We need a sliding bolt that locks a drone's folding arm open. Measure from the arm's side face, where its 8 mm H7 bore begins; the bore is 25.5 mm deep.

A tongue on the fixed half stands 0.2 mm off that face. It is 3.5 mm thick and has an 8 mm H7 hole in line with the bore. A 7 mm spring at the bottom of the bore takes up 10.5 mm when locked and pushes with 7 N. A thumb knob with a 5.5 mm neck and an M3 screw reaches the bolt from the side through a slot, 7 mm from the bolt's inner end. The slot allows 4 mm of travel.

In flight the tongue loads the bolt crosswise with about 860 N. Spray gets in. The yearly need is 800.

The bolt has to fill the tongue's hole when locked and leave it when drawn. I make it 18.7 mm long: 3.5 for the tongue, 0.2 for the gap and 15 in the bore. Its end then lies flush with the tongue's far side, and 4 mm of travel pulls it 0.3 mm below the arm's face.

It is plain and cylindrical, 7.97 mm to h7, so a crosswise load has no slope by which to push it out. With 0.5 mm chamfers about 3 mm of the tongue bears: 860 / (8 x 3) = 36 MPa. Shear is 17 MPa.

A flat 6 mm long and 1 mm deep seats the knob's neck, and the neck in its slot keeps the bolt from turning. An M3 thread crosses the bolt there. I turn it from 303 stainless, which cuts cleanly and stands the spray, then mill the flat, tumble and passivate.

CAD program (FreeCAD, mm):

```python
"""Latch button."""

import FreeCAD as App
import Part
from FreeCAD import Vector

BRANCH_HALF = 15
PIN_PLAY = 0.03
TONGUE_T = 3.5
TONGUE_GAP = 0.2
LATCH_D = 8
LATCH_CHAMFER = 0.5
LATCH_BACK, LATCH_FLAT, KNOB_V, KNOB_SLOT = 0, 1, -7, 6
LATCH_FRONT = -BRANCH_HALF - TONGUE_GAP - TONGUE_T

# z points out of the socket, from the outer face of the tongue: the end lies flush there when the arm is locked.
r, back = (LATCH_D - PIN_PLAY) / 2, LATCH_FRONT - LATCH_BACK
button = Part.makeCylinder(r, -back, Vector(0, 0, back))
rims = [e for e in button.Edges if isinstance(e.Curve, Part.Circle)]
button = button.makeChamfer(LATCH_CHAMFER, rims)

KNOB_SPOT = Vector(LATCH_D / 2 - LATCH_FLAT, 0, LATCH_FRONT - KNOB_V)  # on the button, whose x points down

slot = Part.makeBox(LATCH_D, LATCH_D, KNOB_SLOT, KNOB_SPOT - Vector(0, LATCH_D / 2, KNOB_SLOT / 2))
hole = Part.makeCylinder(3 / 2, LATCH_D, KNOB_SPOT, Vector(-1, 0, 0))

result = button.cut(slot).cut(hole)
Part.show(result)
```
